Behind the forked copper-alloy contact that latches a fuse holder shut, this part helps to keep an estimated 100 N on the holder's 12 mm pin through years outdoors; 20,000 are needed a year. From the axis of the M10 bolt that clamps the stack to a steel face, the contact's back runs 5.5 mm below that face, climbs at 80 degrees from 22.5 mm out to 20.5 mm above it, dips to 18 mm under the pin at 65 mm and peaks at 21.3 mm, 73 mm out, with 4.5 mm bends; it is 38 mm wide, then 54 mm at the pin. Two 4 mm dowels stand 8 mm behind the bolt and 17 mm apart, a coil spring of 17 mm bore pushes from below at 44 mm, and the pin's 9 mm thick lug and a 37 mm round ferrule, centred 94 mm out, pass through the fork.

The contact's alloy is chosen partly for conduction, so a part that only has to spring should back it. Stainless 301 strip keeps its force and doesn't rust. At 0.8 mm it is thin enough to bend along with the contact, and it is blanked and formed like any leaf.

It follows the contact's back from the foot over the dip and the peak, where the pin rests and where it has to be held in. It ends 8.5 mm down the slope beyond. The rest of the contact's lead-in needs no backing to hold the pin.

The fork's slot is 15 mm wide at its narrowest, which leaves 3 mm each side of the lug. From there it flares, and so clears the round ferrule.

A round seat is embossed 0.9 mm toward the coil spring. It is 16 mm across at its base and enters the 17 mm bore, so the spring can't wander.

Two 4.2 mm holes fit the dowels and keep the leaf in line with the contact. The bolt's hole, at 11 mm, only has to clear.

The model, in FreeCAD:

```python
"""Latch leaf."""

import FreeCAD as App
import Part
from FreeCAD import Vector
from math import copysign, cos, radians, sin, tan

PAD_END = 13
BOLT_X, BOLT_HOLE = -67, 11
CONTACT_T, LEAF_T, LEAF_BEND = 1.5, 0.8, 4.5
CORNER = 3
TUBE_X = -161
LUG_X = 29
CONTACT_PIN_D = 12
CARRIER_T = 4
NOSE_W = 38
NOSE_TOP = 28
RISER_X = -18.5
RISER_ANGLE = 80
DRAINS = (-32, -45)
PIN_X, PIN_Z = TUBE_X + LUG_X - BOLT_X, 26
LIFT, DIMPLE_ANGLE, CREST, RAMP_ANGLE, RAMP_L, LEAF_RAMP_L = 2, 30, 8, 27, 25.5, 8.5
FORK_W, FORK_ROOT, FORK_WAIST, FORK_OPEN = 54, -54, (-62, 7.5), (-98, 25)
DOWELS = [(8, 8.5), (8, -8.5)]
DOWEL_HOLE = 4.2
SPRING_X = -44
SPRING_SEAT = 16
LEAF_SEAT_H = 0.9
HOOD_HALF = 16.5
HOOD_Z = -CARRIER_T - CONTACT_T - LEAF_T


def polar(start, length, angle):
    return start[0] + length * cos(radians(angle)), start[1] + length * sin(radians(angle))


def riser(x, low, high):
    return [(x, low), (x - (high - low) / tan(radians(RISER_ANGLE)), high)]


LEAF_Z = NOSE_TOP - CARRIER_T - LIFT - CONTACT_T
DIMPLE = (PIN_X, PIN_Z - (CONTACT_PIN_D / 2 + CONTACT_T) / cos(radians(DIMPLE_ANGLE)))
CREST_AT = (PIN_X - CREST, DIMPLE[1] + CREST * tan(radians(DIMPLE_ANGLE)))
LATCH_PATH = [(PAD_END, HOOD_Z + LEAF_T), *riser(RISER_X - CARRIER_T, HOOD_Z + LEAF_T, LEAF_Z),
              (PIN_X + (LEAF_Z - DIMPLE[1]) / tan(radians(DIMPLE_ANGLE)), LEAF_Z), DIMPLE, CREST_AT]  # between contact and leaf


def rounded(*corners):
    """An outline from corners (x, y) or (x, y, radius)."""
    points = [Vector(c[0], c[1], 0) for c in corners]
    bends = []
    for i, corner in enumerate(corners):
        p = points[i]
        if len(corner) == 2:
            bends.append((p,))
            continue
        radius = corner[2]
        a = (points[i - 1] - p).normalize()
        b = (points[(i + 1) % len(points)] - p).normalize()
        half = a.getAngle(b) / 2
        reach = radius / tan(half)
        middle = p + (a + b).normalize() * (radius / sin(half) - radius)
        bends.append((p + a * reach, middle, p + b * reach))
    edges = []
    for i, bend in enumerate(bends):
        edges.append(Part.LineSegment(bends[i - 1][-1], bend[0]).toShape())
        if len(bend) == 3:
            edges.append(Part.Arc(*bend).toShape())
    return Part.Face(Part.Wire(edges))


def both_sides(half):
    return half + [(x, -y, *radius) for x, y, *radius in reversed(half)]


def strip(path, radius, thickness, width):
    """A bent strip: its thickness lies to the left of the path."""
    points = [Vector(x, z, 0) for x, z in path]
    normals = [Vector(a.y - b.y, b.x - a.x, 0).normalize() for a, b in zip(points, points[1:])]
    near = [path[0], *[(x, z, radius) for x, z in path[1:-1]], path[-1]]
    start = points[0] + normals[0] * thickness
    end = points[-1] + normals[-1] * thickness
    far = [(start.x, start.y)]
    for p, n1, n2 in zip(points[1:], normals, normals[1:]):
        corner = p + (n1 + n2) * (thickness / (1 + n1.dot(n2)))
        far.append((corner.x, corner.y, radius - copysign(thickness, n1.cross(n2).z)))
    far.append((end.x, end.y))
    profile = rounded(*near, *reversed(far))
    profile.rotate(Vector(0, 0, 0), Vector(1, 0, 0), 90)
    profile.translate(Vector(0, width / 2, 0))
    return profile.extrude(Vector(0, -width, 0))


def latch_path(ramp):
    return LATCH_PATH + [polar(CREST_AT, ramp, 180 + RAMP_ANGLE)]


FORK_FOOT = [(PAD_END, HOOD_HALF), (-PAD_END, NOSE_W / 2)]
FORK_PLAN = [(DRAINS[0] - 2, NOSE_W / 2, CORNER), (FORK_ROOT - 2, FORK_W / 2, CORNER)]


def make_fork(ramp, thickness):
    far = PIN_X - 2 * RAMP_L
    plan = rounded(*both_sides([*FORK_FOOT, *FORK_PLAN, (far, FORK_W / 2), (far, FORK_OPEN[1]), FORK_OPEN, FORK_WAIST, (FORK_ROOT, FORK_WAIST[1], CORNER)]))
    plan.translate(Vector(0, 0, -2 * NOSE_TOP))
    fork = strip(latch_path(ramp), LEAF_BEND, thickness, 2 * FORK_W)
    fork = fork.common(plan.extrude(Vector(0, 0, 4 * NOSE_TOP)))
    holes = [Part.makeCylinder(BOLT_HOLE / 2, 4 * NOSE_TOP, Vector(0, 0, -2 * NOSE_TOP))]
    for x, y in DOWELS:
        holes.append(Part.makeCylinder(DOWEL_HOLE / 2, 4 * NOSE_TOP, Vector(x, y, -2 * NOSE_TOP)))
    return fork.cut(holes)


def spring_seat(z):
    return Part.makeCone(SPRING_SEAT / 2, SPRING_SEAT / 2 - LEAF_SEAT_H, LEAF_SEAT_H,
                         Vector(SPRING_X, 0, z), Vector(0, 0, -1))


leaf = make_fork(LEAF_RAMP_L, LEAF_T)
leaf = leaf.fuse(spring_seat(LEAF_Z - LEAF_T))
leaf = leaf.cut(spring_seat(LEAF_Z))

result = leaf.removeSplitter()
Part.show(result)
```
